Rain must not get under the lid on a drone's canopy. Design the seal between the lid's flat rim and the canopy's flat top, which come off together as one cover.
- Origin on the craft's axis, x to the nose.
- The rim's outer edge is an oval: nose at x 145, tail at x −184, half-width 94 at x 110. Each quarter is a Bézier curve whose handles reach 0.90 (front) or 0.63 (rear) of the way to the corner of its box.
- The rim's inner edge is an oval of the same kind, with nose, tail and half-width each drawn in by 10 mm. Square to its edge the rim is 10 mm wide at those places, about 9 mm along the rear quarters and 11 mm at the front corners.
- On the craft, four M4 thumb screws at x ±112, y ±50 press lid and canopy down on posts. Stops on the lid, round these screws, hold the two faces 2 mm apart.
- The seal must also hold lid and canopy together, with no other fastening along the rim.
- Sun, rain and dust; 100 a year.

The gap is fixed at 2 mm, and the formed canopy will not be perfectly flat, so the seal has to be soft and thicker than the gap. Closed-cell foam of 3 mm is squeezed by 1 mm, a third of its thickness. It follows small waves in the canopy without pushing the lid up, and its closed cells do not soak up water.

Adhesive on both faces joins lid and canopy into one cover. It does not squeeze the foam: the thumb screws do that, and with the cover off the craft the foam springs back toward 3 mm.

The ring follows the rim's oval and stays 1 mm inside its outer edge and 1 mm outside its inner edge. That leaves it 8 mm wide at nose, tail and sides, about 7 mm along the rear quarters and 9 mm at the front corners, and the squeezed foam does not show at the outside.

It is cut by laser in one piece, so there is no joint to leak. At 100 a year a cutting die is not needed.

CAD program (build123d, mm):

```python
"""Panel gasket."""

from build123d import *

PANEL_ROWS = [(0, 145, -184, 94, 110, 0.90, 0.63), (5, 107, -146, 69, 74, 0.82, 0.61), (8, 69, -108, 44, 38, 0.74, 0.59), (9.5, 31, -70, 19, 2, 0.66, 0.57)]
PANEL_RIM = 10
GASKET_T = 3


def quarter(start, corner, end, fullness):
    """A quarter of an oval; a fullness of 0.55 is elliptic, 1 nearly square."""
    return Edge.make_bezier(start, start + (corner - start) * fullness, end + (corner - end) * fullness, end)


def oval(z, nose, tail, half, widest, front, rear):
    at = lambda x, y: Vector(x, y, z)
    return Face(Wire([quarter(at(tail, 0), at(tail, -half), at(widest, -half), rear), quarter(at(widest, -half), at(nose, -half), at(nose, 0), front),
                      quarter(at(nose, 0), at(nose, half), at(widest, half), front), quarter(at(widest, half), at(tail, half), at(tail, 0), rear)]))


def inset(row, by):
    z, nose, tail, half, *rest = row
    return (z, nose - by, tail + by, half - by, *rest)


outer, inner = [oval(*inset(PANEL_ROWS[0], by)).outer_wire() for by in (1, PANEL_RIM - 1)]
with BuildPart() as gasket:
    extrude(Face(outer, [inner]), GASKET_T, dir=(0, 0, 1), clean=False)

result = gasket.part
```
